- Removable panel over the electronics at the back of a delivery robot's tower; a fitter takes it off on site. Glossy, gets bumped by trolleys.
- Datum: robot centre at floor level; x right, y rear, z up (mm).
- Side panels end at x = ±120.5, a cap begins at z = 904, and the neck's slit ends at z = 248. The outer surface continues theirs: y = 245 in the middle, bowed to a radius of 2,600.
- Frame flanges with M4 threads: face at y = 228, x = ±70, z = 296 and 888.
- A bulkhead with one M4 thread: face at y = 180, x = 0, z = 579.
- Just above the panel, facing down into the space behind it, are a loudspeaker and a 60 mm fan with about 2,000 mm² of open area.
- Cables lie as far back as y = 228.
- Yearly need: 3,000.

A fitter should need one hex key, so five M4 screws hold the panel, all driven from behind the robot. Each sits at the bottom of a 10 mm well, out of reach of trolleys. The top and bottom screws are 592 mm apart; the middle one's well reaches 62 mm in to the bulkhead and halves the length that can drum or bow.

It is moulded in ABS, 3 mm thick and 239 mm wide, which leaves a 1 mm gap to each side panel. The mould opens straight to the rear, and wells, ribs and slots all lie that way, so no slides are needed.

Two upright ribs at x = ±100 stiffen the long edges. They end at y = 233, clear of the cables, and are 1.8 mm thick at the wall, so the gloss doesn't sink.

Fourteen slots of 62 x 3.5 mm open about 3,000 mm², half as much again as the fan. The speaker sounds through them too.

CAD program (CadQuery, mm):

```python
"""Rear cover."""

import math
import cadquery as cq

LENGTH = 490
FRONT_R = 2600  # the plan: bowed ends
WALL, DRAFT, SEAM = 3, 1, 1
SLIT_TOP = 248
SHELL_TOP = 903
COVER_HALF = 120  # rear cover
CLEAR = {3: 3.4, 4: 4.5, 5: 5.5, 6: 6.6, 8: 9, 10: 11}  # clearance holes, ISO 273
REAR_POST_Y = (180, 206)
COVER_Y, COVER_SCREWS, COVER_MIDDLE = 228, [(x, z) for x in (-70, 70) for z in (296, 888)], (0, 579)
COVER_SEATS = [(x, COVER_Y, z) for x, z in COVER_SCREWS] + [(COVER_MIDDLE[0], REAR_POST_Y[0], COVER_MIDDLE[1])]
Y = cq.Vector(0, 1, 0)


def slope(degrees):
    return math.tan(math.radians(degrees))


def pin(point, way, d, length, draft=0):
    """d across at point; it widens by draft along way."""
    point = cq.Vector(*point)
    if draft:
        return cq.Solid.makeCone(d / 2, d / 2 + length * slope(draft), length, point, way)
    return cq.Solid.makeCylinder(d / 2, length, point, way)


def pins(solids):
    return cq.Workplane(obj=cq.Compound.makeCompound(solids))


def skin_y(x, inset=0.0):
    return LENGTH / 2 - FRONT_R + math.sqrt((FRONT_R - inset) ** 2 - x ** 2)


def cover_wells(grow=0):
    return pins([
        pin((x, y + WALL - grow, z), Y, 10 + 1.6 * grow, LENGTH / 2 + 10 - y, DRAFT)
        for x, y, z in COVER_SEATS
    ])


# service cover with vents for fan and speaker
edge = COVER_HALF - SEAM / 2
cover = (
    cq.Workplane("XY", origin=(0, 0, SLIT_TOP))
    .moveTo(-edge, skin_y(edge))
    .threePointArc((0, skin_y(0)), (edge, skin_y(edge)))
    .lineTo(edge, skin_y(edge, WALL))
    .threePointArc((0, skin_y(0, WALL)), (-edge, skin_y(edge, WALL)))
    .close()
    .extrude(SHELL_TOP - SLIT_TOP)
)

# screw wells, their walls ending halfway through the skin
inside = (
    cq.Workplane("XY", origin=(0, 0, SLIT_TOP))
    .moveTo(-edge, 0)
    .lineTo(-edge, skin_y(edge, WALL / 2))
    .threePointArc((0, skin_y(0, WALL / 2)), (edge, skin_y(edge, WALL / 2)))
    .lineTo(edge, 0)
    .close()
    .extrude(SHELL_TOP - SLIT_TOP)
)
cover = (
    cover.union(cover_wells(WALL).intersect(inside))
    .cut(cover_wells())
    .cut(pins([pin(seat, Y, CLEAR[4], WALL) for seat in COVER_SEATS]))
)

# upright ribs
for x in (-100, 100):
    rib = (
        cq.Workplane("XY", origin=(0, 0, 320))
        .polyline([(x - 0.75, 233), (x + 0.75, 233), (x + 0.9, 241), (x - 0.9, 241)])
        .close()
        .extrude(550)
    )
    cover = cover.union(rib)

# vents
vents = (
    cq.Workplane("XZ", origin=(0, COVER_Y, 825))
    .rarray(72, 9, 2, 7)
    .slot2D(62, 3.5)
    .extrude(-30)
)
cover = cover.cut(vents)

result = cover
```
